Top cover of a rover's body; three are needed a year.

- Datum: the centre of the body's top, x across and y along.
- The side plates' outer faces are at x = ±84. The lid lies on their top edges and on two rails, 8 mm wide, at x = ±78.
- End blocks rise above the lid at y = ±299.
- Rail threads: M3 at y = ±45 and ±270; M4 at y = ±122. The M4 screws also hold the feet of the solar panel's supports, which stand on the lid.
- Three rubber grommets for Ø20 holes and 2 mm sheet, at (60, −205), (0, −194) and (0, −62). Plugs up to 19 mm pass before they are fitted.
- Load: twisting the body by 52 N m puts 1.5 N/mm of shear along the long edges.
- Rain splashes and sand from above.

The panel's supports stand right over the rails, so their load goes straight down and the lid only has to close the box and resist twist. The shear adds up to 1.5 × 598 = 900 N along an edge. Shared by six screws it is 150 N each, and in the sheet under 1 MPa. The lid's ends are free, so the end screws also keep it from turning: 900 × 156 / 540 = 260 N across at each end, or 130 N a screw. Together that makes 200 N on an end screw, where an M3 shears at about 2000 N.

So the grommets set the thickness: 2 mm. The lid is one flat piece of laser-cut 5052, with no folds, since rails already stiffen both edges.

It is 168 mm wide and covers the side plates' top edges, which keeps that joint from facing upward. At 597.6 mm it has 0.2 mm free at each end block. These two gaps do face upward, and left open they would let splashes and sand into the body. So once the lid is screwed down, a 3 mm bead of peelable silicone is laid over each gap, in the corner between lid and end block, along the lid's full width. It is soft enough to leave the lid's ends free, and is peeled off before the lid is lifted.

The screw holes are 3.4 and 4.5 mm, which gives the rails' threads some room. Each cable hole is a plain Ø20, large enough for the plugs.

The part in CadQuery (millimetres):

```python
"""Body lid."""

import cadquery as cq

AXLE_Y = 318
EAR_HALF = 19
BODY_HALF = 84
SHEET = 2
BODY_END = AXLE_Y - EAR_HALF
RAIL_W = 8
RAIL_X = BODY_HALF - SHEET - RAIL_W / 2
LID_SCREW_Y = (-270, -45, 45, 270)
LID_HOLES = ((60, -205), (0, -194), (0, -62))  # for the cables of head, panel and panel drive, with their plugs on
TRUNNION_Y = 122
GROMMET_HOLE = 20
CLEAR = {2: 2.4, 2.5: 2.9, 3: 3.4, 4: 4.5}


def corners(x, y):
    return [(x, y), (-x, y), (-x, -y), (x, -y)]


lid = (
    cq.Workplane("XY")
    .rect(2 * BODY_HALF, 2 * BODY_END - 0.4)  # 0.2 free at each end block, under a bead of peelable silicone
    .extrude(SHEET)
)
top = lid.copyWorkplane(cq.Workplane("XY", origin=(0, 0, SHEET)))
lid = top.pushPoints([(s * RAIL_X, y) for s in (1, -1) for y in LID_SCREW_Y]).hole(CLEAR[3])
lid = (
    lid.copyWorkplane(cq.Workplane("XY", origin=(0, 0, SHEET)))
    .pushPoints(corners(RAIL_X, TRUNNION_Y))
    .hole(CLEAR[4])
)
lid = (
    lid.copyWorkplane(cq.Workplane("XY", origin=(0, 0, SHEET)))
    .pushPoints(LID_HOLES)
    .hole(GROMMET_HOLE)
)

result = lid
```
